Paper dust must not creep under the clear bowl that closes a robot's dome from below, and this seal lies between the bowl's floor and the flat deck that carries it. Measured from the neck's axis, the floor is flat to a radius of about 64 mm; four M3 screws at 53 mm radius (45°, 135°, 225°, 315°) pass through washers 7 mm across and 0.5 mm thick, which take the clamping force and set the gap, while a 5.9 mm cable bush stands at 44 mm radius and 345°, and two posts reach out to 28 mm. Room on the deck ends at 79 mm radius, the joint is opened only for repairs, and 50 are needed a year.

The gap is fixed at 0.5 mm by the washers, so the seal has to be soft and a little thicker than that. Foam sheet of 0.76 mm is squeezed by a third, enough to follow a formed floor without lifting it off the washers.

The ring runs from 66 to 130 mm diameter. Inside, it clears the posts by 5 mm; outside, it reaches the end of the floor's flat. That width takes in all four screws, so each is surrounded by foam. Their holes are 7.6 mm, which leaves 0.3 mm round each washer: foam caught under a washer would spoil the gap. A 7 mm hole clears the cable bush.

It is cut by laser, since 50 a year don't pay for a punching die.

The part in CadQuery (millimetres):

```python
"""Dome gasket."""

import math
import cadquery as cq

M3_WASHER = (7, 3.2, 0.5)
GASKET = (130, 66)
GASKET_T = 0.76
DISC_SCREW_R = 53
LAMP_R, LIGHT_LEAD_ANGLE, LIGHT_LEAD_D = 44, 345, 7


def polar(r, angles):
    return [(r * math.cos(math.radians(a)), r * math.sin(math.radians(a))) for a in angles]


def around(r, count, start=0):
    return polar(r, [start + 360 * k / count for k in range(count)])


def flat_ring(outside, inside, t, holes=()):
    """A ring cut from sheet; holes: (diameter, places)."""
    ring = cq.Workplane("XY").circle(outside / 2).circle(inside / 2).extrude(t)
    for d, at in holes:
        ring = ring.cut(cq.Workplane("XY").pushPoints(at).circle(d / 2).extrude(t))
    return ring


DISC_HOLES = around(DISC_SCREW_R, 4, 45)
LIGHT_LEAD = polar(LAMP_R, [LIGHT_LEAD_ANGLE])

result = flat_ring(*GASKET, GASKET_T, [(M3_WASHER[0] + 0.6, DISC_HOLES), (LIGHT_LEAD_D, LIGHT_LEAD)])
```
